Each arm of a quadcopter is a 20 mm aluminium tube, gripped at two places between a lower saddle and the part wanted here, which closes over the tube from above. The tube's axis lies 13 mm under a flat deck plate; two M3 bolts pass up from the saddle through part and deck, 13.5 mm either side of the axis, and at one of the two places an M3 screw comes down through the deck on the centre line to enter a 3.1 mm hole in the tube and set its angle. A hard, skidding landing presses the tube upward with 1,300 N, arms must slide in endwise while the bolts are slack, and 800 pieces are needed a year.

The bore has to grip a tube and the back has to lie flat under a plate, so I mill the piece from 7075-T6 bar. It is 34 mm wide and 12 mm thick along the tube.

The height is 12.7 mm, not 13: the joint face stops 0.3 mm short of the tube's axis. The bolts therefore squeeze the tube before the halves can meet.

The bolts pass through 3.4 mm holes. Over the bore 3 mm of metal remains, and I tap it M3 for the angle screw. Only half the places use that thread, but one pattern for all 800 avoids a second part and any mix-up in assembly.

A 0.8 mm cone at one end of the bore leads the tube in as the arm slides home. The outer corners have 1 mm chamfers. Under 1,300 N each bolt takes 650 N, which is well within an M3's strength.

The crown over the bore sets the thickness and the alloy. Spread over the bore, the tube's pressure also pushes each side outward with about 414 N, so the crown bends under 650 x 13.5 - 414 x 11.5 = 4,000 N mm. In a piece 8 mm thick, only 5 x 3 mm of metal beside the tapped hole would carry this, at about 560 MPa with the pull included, twice the 276 MPa at which 6061-T6 yields; I don't count on the thin deck for the rest. At 12 mm, 9 x 3 mm carries it at about 310 MPa. That is still too much for 6061-T6, but 7075-T6 yields at about 500 MPa. It corrodes more readily than 6061, so the piece is anodised.

The part in CadQuery (millimetres):

```python
"""Clamp half, of 7075-T6. The upper half, drawn turned over; its crown is tapped M3 for the lock screw."""

import cadquery as cq

M3_CLEAR = 3.4
TUBE_D = 20
CLAMP_W, CLAMP_T, CLAMP_H, CLAMP_GAP, CLAMP_CORNER, CLAMP_LEAD = 34, 12, 13, 0.3, 1, 0.8
BOLT_Y = 13.5
CLAMP_HOLES = [(0, -BOLT_Y), (0, BOLT_Y)]
bolt_hole = M3_CLEAR
crown_hole = 3

# tube bore, with its lead-in at the +X face
bore = (
    cq.Workplane("XY")
    .polyline([
        (-CLAMP_T / 2, 0),
        (-CLAMP_T / 2, TUBE_D / 2),
        (CLAMP_T / 2 - CLAMP_LEAD, TUBE_D / 2),
        (CLAMP_T / 2, TUBE_D / 2 + CLAMP_LEAD),
        (CLAMP_T / 2, 0),
    ])
    .close()
    .revolve(360, (0, 0), (1, 0))
)

half = (
    cq.Workplane("YZ")
    .center(0, -(CLAMP_H + CLAMP_GAP) / 2)
    .rect(CLAMP_W, CLAMP_H - CLAMP_GAP)
    .extrude(CLAMP_T / 2, both=True)
    .edges("|X and <Z")
    .chamfer(CLAMP_CORNER)
    .cut(bore)
    .copyWorkplane(cq.Workplane("XY"))
    .pushPoints(CLAMP_HOLES)
    .hole(bolt_hole)
    .pushPoints([(0, 0)])
    .hole(crown_hole)
)

result = half
```
